Inside a small robot joint, the output's rotation has to reach an encoder at the rear, and a 4.4 mm harness has to pass without touching the motor shaft. One piece does both. Distances run from its rear end.

- 0 to 5: encoder hub, with an M10 x 0.5 thread and then a 10 mm bore from 3.5.
- 5 to 9: ball bearing 10 x 15 x 4, clamped by that hub.
- 9.3 to 52.4: motor shaft with a 12 mm bore, at 3,000 rpm.
- 52.9 to 55.9: lip seal for 11 mm, which turns with the motor shaft and slides on from the rear.
- 64.4 to 67.4: gear cup with an 11.01 mm bore, to be centred on this piece.
- 70.8 to 79.8: output flange with a 10.98 mm bore, ending at a lip.
- Inside, 0 to 6 and 74.8 to 79.8: a bush and a grommet, 8.2 mm before they are pressed in, which keep the harness off the edges.

The harness needs room to lie in a slack coil. There is grease at the seal. Yearly need: 400.

The seal, flange and gear cup all want 11 mm, so that is the main diameter. The seal's lip runs on it at π × 0.011 m × 50/s = 1.7 m/s. For that, stainless steel 304 is too soft: it has about 200 HB, where a lip seal's track wants at least 45 HRC, so the lip would wear a groove and let the grease past. So I turn the tube and its thread from stainless steel 420, harden it to 50 HRC, and then grind the seats and the lip's track.

The bore is 8 mm, which leaves the bundle 3.6 mm for its slack coil and the tube a 1.5 mm wall. Half a millimetre stays free to the motor shaft all round.

The front end is pressed into the flange with 0.02 mm of interference, up to the lip. At the rear, a 9.99 mm journal ends at a shoulder at 9.0 mm, against which the hub clamps the bearing. Behind the shoulder a ramp 0.6 mm long rises from 10.7 to 11 mm, to open the seal's lip. The ramp alone doesn't save the lip from being cut: unstretched, this is usually 0.5 mm or more under 11 mm, and so meets the shoulder's sharp edge first. So the seal goes on over a fitting sleeve, 10.02 mm inside and 10.8 mm outside, which is pushed up to the shoulder and has a tapered nose beyond the tube's rear end. The sleeve stands 0.05 mm over the shoulder's edge, and its play on the journal can shift it by only 0.015 mm, so the edge stays covered all round. It is drawn off to the rear before the bearing goes on.

CAD program (build123d, mm):

```python
"""Cable tube 53. From the rear: a thread, the journal for bearing and hub, and a ramp on which the lip seal opens. The rear end lies at z = 2.7.
Stainless steel 420, hardened to 50 HRC, then ground on the seats and the seal's track. The seal goes on over a fitting sleeve that covers thread, journal and shoulder."""

import math
from types import SimpleNamespace as Sizes
from build123d import *

SPEED = 180
RATIO = 100
EFFICIENCY = 0.8
PILOT = 1  # depth of the recess that centres a servo's rear or its output flange
SLIP = 0.04  # play of a pilot or a bonded seat, on the diameter
CLOSE = 0.01  # play of the gauged H6/h6 pilots that centre a strain wave gear and its motor shaft, and of a hub on a ground journal
SEAM = 0.5  # running gap in front of each servo
LEAD = 0.3  # lead-in chamfer
DRAW = 0.02  # the thrust disc springs so far on the roller bearing's inner ring, until its screws seat it on the flange
INNER_SHIM = 0.2  # between that ring and the flange's shoulder; it is chosen to the measured stack, and so sets the draw
HEAD_ROOM = 0.3  # a sunk head lies this far under the face


def spaced(count, first=0):
    return [first + k * 360 / count for k in range(count)]


PAIRED = [a + b for a in spaced(4) for b in (30, 60)]  # eight holes that leave the way free for a bracket's wall


def bolts(m, length, r, angles, grip=None):
    """A circle of socket screws; grip is the length of thread that they engage."""
    return Sizes(m=m, length=length, r=r, angles=angles, grip=grip)


FLOOR, SPIGOT = 4, 2.5  # floor of the rear housing, and how far it enters the motor housing
BALL_WIDTH = 5
STEADY_WIDTH = 4
ROTOR_STOP, PARTITION = 0.8, 0.8  # collar on the shaft; wall between the front ball bearing and the input seal
SEAL_WIDTH = 3
CORD_SEAT = 0.8
DISC_STEP, PIN_SUNK, PIN_ROOM = 2, 0.1, 0.6  # the thrust disc enters the roller bearing so far; room behind and before the flexspline's pins
NUT_THREAD = 4
BRAKE_WIDTH = 9
HEAD_BOARD = 1
BOARD = 1.6
HEAD_POST = 6
BOARD_POST = 4
HUB_PILOT = 4.75
SHAFT_END = 1.3
STEADY = -3
READ = -4.5
TUBE_END = -8
POSTS = spaced(3)
TUBE_SKIN = 1.5
TUBE_STOP = 1


def connector(name, amps, ways, pitch, long, wide, high, mated, rows=2):
    """A plug and socket: amperes a pin, pins a row, the socket's body, and the height with the plug in."""
    return Sizes(name=name, amps=amps, ways=ways, rows=rows, pitch=pitch, long=long, wide=wide, high=high, mated=mated, wall=min(0.6, wide / 5), floor=min(1.5, high / 3.5))


BIG = Sizes(name="large", shaft=17, ball=26, bearing="6803", hub=20, tube=13, journal=12, steady=18, steady_name="6701", head=60, post=25, code=42, track=14.5, board=66,
            lead_hole=8.5, lead_d=1.7, notch=13, notch_r=28.5, bus_r=23, motor_r=19, legs=POSTS,
            bus=connector("Micro-Fit 3.0", 8.5, 6, 3, 21.7, 7.4, 9.9, 17.6), motor=connector("Micro-Fit 3.0", 8.5, 5, 3, 18.7, 7.4, 9.9, 17.6))
LITTLE = Sizes(name="small", shaft=15, ball=24, bearing="6802", hub=18, tube=11, journal=10, steady=15, steady_name="6700", head=39, post=17, code=29, track=9, board=40.5,
               lead_hole=5.6, lead_d=1.1, notch=8, notch_r=15.5, bus_r=14.5, motor_r=10, legs=POSTS[1:],  # no leg of the anchor where the harness comes in
               bus=connector("JST PHD", 3, 6, 2, 13.9, 5, 6.5, 8.8), motor=connector("JST PHD", 3, 5, 2, 11.9, 5, 6.5, 8.8))


def servo(**sizes):
    """A servo's sizes, with the levels along its axis worked out: z = 0 at the wall behind it, z = length at the bracket that it turns."""
    s = Sizes(**sizes)
    s.r = s.od / 2
    s.split = s.floor - SPIGOT
    s.stack0 = s.floor + s.motor.head + 0.5
    s.stack1 = s.stack0 + s.motor.stack
    s.shield = s.stack1 + s.motor.head + 0.5
    s.ball1 = s.stack1 + ROTOR_STOP + 0.5
    s.seal0 = s.ball1 + BALL_WIDTH + PARTITION
    s.spline0 = s.seal0 + SEAL_WIDTH + CORD_SEAT
    s.spline1 = s.spline0 + s.gear.width
    s.boss = s.spline1 + s.gear.cup
    s.roller1 = s.roller0 + s.roller.width
    s.cap0 = s.roller1 - s.pocket
    s.front, s.face = s.length - SEAM, s.length + PILOT
    s.ball0 = s.floor + 2 - BALL_WIDTH
    s.flange0, s.shoulder = s.roller0 + DISC_STEP + DRAW, s.roller1 + INNER_SHIM
    s.heel = min(s.roller.pitch - 1, s.flange - 2)  # the inner shim's outside: it bears on the inner ring alone
    s.brake_notch = s.lead - s.kit.lead_d - 0.6
    s.brake0 = s.floor - FLOOR - BRAKE_WIDTH
    s.head0 = s.brake0 - HEAD_POST - HEAD_BOARD
    s.board0 = s.head0 - BOARD_POST - BOARD
    s.shaft0, s.shaft1 = s.brake0 + SHAFT_END, s.spline1 + NUT_THREAD - 0.5
    s.journal0, s.journal1 = s.brake0 + HUB_PILOT, s.spline1 - 1
    s.tube0, s.tube1 = s.brake0 + TUBE_END, s.face - TUBE_STOP
    s.gear_seat = s.spline0 - s.gear_bolts.grip + s.gear_bolts.length
    s.rear_seat = s.rear_bolts.m + HEAD_ROOM - s.wall
    s.rear_bolts.grip = s.rear_seat + s.rear_bolts.length - s.split
    s.boss_wall = round(0.084 * s.gear.pd, 1)
    s.cup_seat = s.boss - s.boss_wall - s.washer
    s.cup_bolts.grip = s.cup_seat + s.cup_bolts.length - s.roller0 - DISC_STEP
    s.pin0 = s.boss - s.boss_wall + PIN_SUNK
    s.pin_hole = s.pin0 + s.pins.length + PIN_ROOM - s.flange0
    s.out_seat = s.face - s.out_bolts.grip + s.out_bolts.length
    s.rated = min(round(s.motor.nm * RATIO * EFFICIENCY), s.gear.mean)
    s.peak = min(round(s.motor.peak * RATIO * EFFICIENCY), s.gear.peak)
    per_amp = s.motor.nm / (math.sqrt(2) * s.motor.amps)  # N m for an ampere of a phase's crest
    s.crest = round(s.peak / (RATIO * EFFICIENCY) / per_amp, 1)  # amperes at the axis's peak torque
    s.emf = round(math.sqrt(3) * per_amp / 1.5 * math.radians(SPEED * RATIO), 1)  # crest volts between two leads at top speed
    return s


LARGE = servo(
    od=88, length=108, wall=10, foot=56.5, fins=(24.5, 19), band=(68, 72.5),
    kit=BIG, floor=11.7, room=72, lead=30, roller0=90.5, pocket=2.5, gap=0.05, shim=0.2, flange=57, seal=(64, 3.5), oring=67, washer=2, dowel=3, dowel_at=90, window=28, opening=72, passage=22,
    motor=Sizes(od=75, air=50, bore=38, stack=30, head=3.5, coil=68.5, slots=18, poles=20, nm=1.35, peak=3.9, amps=9, ohms=0.18, grams=(410, 90, 155)),
    brake=Sizes(od=69, nm=1.7, grams=(220, 20)),
    gear=Sizes(size=25, od=85, width=10, cup=21.8, pd=63.5, boss=40, bore=20, nm=67, mean=108, peak=157, grams=(210, 84, 126)),
    roller=Sizes(bore=40, od=65, width=10, pitch=52, d=3.8, kn=10.6, kind="split outer ring", grams=(92.7, 67.3)),
    gear_bolts=bolts(4, 50, 37.5, spaced(12), 6.4), cup_bolts=bolts(4, 16, 15, spaced(8)), pins=Sizes(d=4, length=16, r=15, angles=spaced(4, 22.5)),
    rear_bolts=bolts(4, 25, 40.5, PAIRED), out_bolts=bolts(5, 10, 24, PAIRED, 5))
MEDIUM = servo(
    od=63, length=86, wall=8, foot=37.5, fins=(28.5, 12), band=(55.5, 59),
    kit=LITTLE, floor=13.7, room=51, lead=22, roller0=72, pocket=1.5, gap=0.2, shim=0, flange=40, seal=(46, 3), oring=47, washer=1.5, dowel=2.5, dowel_at=90, window=26, opening=49, passage=20,
    motor=Sizes(od=51, air=33, bore=25, stack=15, head=2.5, coil=47.5, slots=12, poles=14, nm=0.5, peak=1.3, amps=4.2, ohms=0.9, grams=(145, 35, 41)),
    brake=Sizes(od=49, nm=0.55, grams=(105, 10)),
    gear=Sizes(size=17, od=60, width=6.5, cup=21.4, pd=43.2, boss=27.2, bore=11, nm=24, mean=39, peak=54, grams=(75, 30, 45)),
    roller=Sizes(bore=32, od=60, width=8, pitch=42.5, d=4, kn=7.5, kind="drilled outer ring", grams=(72, 44)),  # it bears a tilt of 159 N m
    gear_bolts=bolts(3, 45, 27, spaced(12), 5.5), cup_bolts=bolts(3, 12, 9.5, spaced(6)), pins=Sizes(d=3, length=12, r=10.5, angles=spaced(3, 30)),
    rear_bolts=bolts(3, 25, 28.5, [side * a for side in (1, -1) for a in (40, 70, 110, 150)]), out_bolts=bolts(4, 8, 16, spaced(6, 30), 4))
SMALL = servo(
    od=53, length=82.5, wall=7, foot=34.5, fins=(28.5, 11), band=(53.5, 57),
    kit=LITTLE, floor=23.7, room=41.5, lead=17, roller0=71.5, pocket=1.5, gap=0.05, shim=0.2, flange=32, seal=(36, 2.5), oring=37.5, washer=1.5, dowel=2.5, dowel_at=120, window=16, opening=39,
    motor=Sizes(od=41, air=27, bore=20, stack=8, head=2.5, coil=38.4, slots=12, poles=14, nm=0.2, peak=0.5, amps=2.7, ohms=0.92, grams=(51, 21, 16)),
    brake=Sizes(od=39, nm=0.25, grams=(62, 6)),
    gear=Sizes(size=14, od=50, width=6, cup=18.5, pd=35.6, boss=23, bore=11, nm=7.8, mean=11, peak=28, grams=(45, 18, 27)),
    roller=Sizes(bore=25, od=36, width=5, pitch=30.5, d=2, kn=2.4, kind="super slim", grams=(11, 9)),
    gear_bolts=bolts(3, 40, 22, spaced(6), 6.5), cup_bolts=bolts(3, 12, 8.5, spaced(6)), pins=Sizes(d=2.5, length=10, r=9, angles=spaced(3, 30)),
    rear_bolts=bolts(3, 35, 23.5, spaced(6, 30)), out_bolts=bolts(3, 8, 13.2, PAIRED, 4))
LARGE.foot_bolts, MEDIUM.foot_bolts, SMALL.foot_bolts = LARGE.out_bolts, bolts(4, 12, 22, PAIRED, 6.8), SMALL.out_bolts
LARGE.hollow, MEDIUM.hollow, HOLLOW_ROOT = 62, 44, 4  # under its cap an output bracket's cheeks are solid, up to a hollow round the screws with a fillet at its floor


def half_section(*corners):
    """A half section in XZ. A corner is (r, z), (r, z, chamfer) or (r, z, -fillet radius)."""
    with BuildSketch(Plane.XZ) as sketch:
        with BuildLine():
            Polyline(*[c[:2] for c in corners], close=True)
        make_face()
        for r, z, size in (c for c in corners if len(c) > 2):
            corner = sketch.vertices().sort_by_distance((r, z, 0))[0]
            chamfer(corner, size) if size > 0 else fillet(corner, -size)
    return sketch.sketch


s = SMALL

k, step, shoulder = s.kit, s.brake0 + READ, s.brake0 + STEADY + STEADY_WIDTH
bore, screw, journal, r = k.tube / 2 - TUBE_SKIN, (k.journal - SLIP) / 2, (k.journal - CLOSE) / 2, k.tube / 2
with BuildPart() as part:
    revolve(half_section(
        (bore, s.tube0), (screw, s.tube0, LEAD), (screw, step), (journal, step + LEAD), (journal, shoulder), (r - 0.15, shoulder), (r, shoulder + 0.6), (r, s.tube1, LEAD), (bore, s.tube1)), axis=Axis.Z)

result = part.part
```
